- Job: close 96 filled wells of an assay plate during incubation, then peel off. Single use, 1,000,000 a year.
- Datum: the plate's centre. The wells stand 12 × 8 at 9 mm pitch. Their flat rims are 8.3 mm outside and 6.8 mm inside, all in one plane, 0.55 mm above the decks at both ends.
- Placed by eye, up to 2 mm off either way. It must still cover every rim and stay within the 127.76 × 85.48 mm base.
- The wells must be visible through it.
- Pressed down with up to 30 N. Warming adds up to 24 kPa inside the wells.
- Peeled from a corner at under 5 N, rolled back at a radius of about 12 mm. The eight wells of a column are one strip, held by friction: it lifts out straight at about 12 N, but by one end at only 2.4 N.
- Use from 4 to 45 °C.
- We have no coating line.
- Sold on a paper liner, 0.08 mm thick and split across the middle: one half is a dry grip while the other is pulled off.

The rims span 107.3 × 71.3 mm. A sheet of 118 × 77.8 mm leaves 5.3 and 3.2 mm of margin, so 2 mm of misplacement still seals, and the edge stays 1.8 mm inside the base.

The sheet is clear polyester, 0.05 mm, with 0.025 mm of low-tack acrylic over its whole underside. It is bought as coated web, so one stroke of a steel-rule die finishes it. That asks for a plain outline and a single thickness.

The adhesive peels at 0.1 N/mm. A straight peel along one column crosses at most 38 mm of rim, 3.8 N, well under the 12 N that lifts the column straight. Peeled from a corner, along a line at 40° to the long edge, it crosses at most 9.2 mm of one column's rims, 0.9 N, under the 2.4 N that lifts the column by one end. Around one mouth it offers 21 × 0.1 = 2.1 N against 0.9 N from the warmed air.

The sheet is cut and sold flat. It is drawn in use, with one corner rolled back through 98° at 12 mm radius behind a line at 40° to the long edge. The strain there is 0.0375 / 12 = 0.3%, so the curl is elastic.

The model, in CadQuery:

```python
"""Sealing film. A plain rectangle, sold flat, and curled elastically behind the peel line, which is its X axis."""

from math import radians, tan
import cadquery as cq

FILM_L, FILM_W = 118, 77.8
FACE_T, ADHESIVE_T = 0.05, 0.025  # polyester, and the low-tack acrylic adhesive all over its underside
PEEL_ANGLE, PEELED = 40, 57.5  # the peel line's slant to the long edge, and its distance from the corner
CURL_R, CURL_ANGLE = 12, 98
FILM_T = FACE_T + ADHESIVE_T  # the coated web is cut as one
CURL_MID_R = CURL_R + FILM_T / 2
CURL_L = radians(CURL_ANGLE) * CURL_MID_R


def peeled_edges(run):
    """Where the film's two edges lie along the peel line, at that distance from it toward the corner."""
    return -(PEELED - run) / tan(radians(PEEL_ANGLE)), (PEELED - run) * tan(radians(PEEL_ANGLE))


def curl_place(angle):
    """The middle of the film where it has curled through that angle; y points away from the corner."""
    return (
        cq.Location((0, 0, CURL_R + FILM_T))
        * cq.Location((0, 0, 0), (1, 0, 0), -angle)
        * cq.Location((0, 0, -CURL_MID_R))
    )


# The part that sticks to the rims; its adhesive is drawn in one with the polyester
behind_peel_line = cq.Workplane("XY").box(3 * FILM_L, 2 * FILM_L, 2, centered=(True, False, True))
film = (
    cq.Workplane("XY")
    .box(FILM_L, FILM_W, FILM_T, centered=False)
    .translate((-FILM_L, 0, 0))
    .rotate((0, 0, 0), (0, 0, 1), -PEEL_ANGLE)
    .translate((0, -PEELED, 0))
    .intersect(behind_peel_line)
)

# The curl
sections = []
for part in (k / 12 for k in range(13)):
    left, right = peeled_edges(CURL_L * part)
    section = cq.Wire.makePolygon(
        [
            cq.Vector(left, 0, -FILM_T / 2),
            cq.Vector(right, 0, -FILM_T / 2),
            cq.Vector(right, 0, FILM_T / 2),
            cq.Vector(left, 0, FILM_T / 2),
        ],
        close=True,
    )
    sections.append(section.moved(curl_place(CURL_ANGLE * part)))
curl = cq.Workplane(obj=cq.Solid.makeLoft(sections))

# The free corner
corner = (
    cq.Workplane(cq.Plane(curl_place(CURL_ANGLE)))
    .polyline([(left, 0), (0, CURL_L - PEELED), (right, 0)])
    .close()
    .extrude(FILM_T / 2, both=True)
)

result = film.union(curl).union(corner)
```
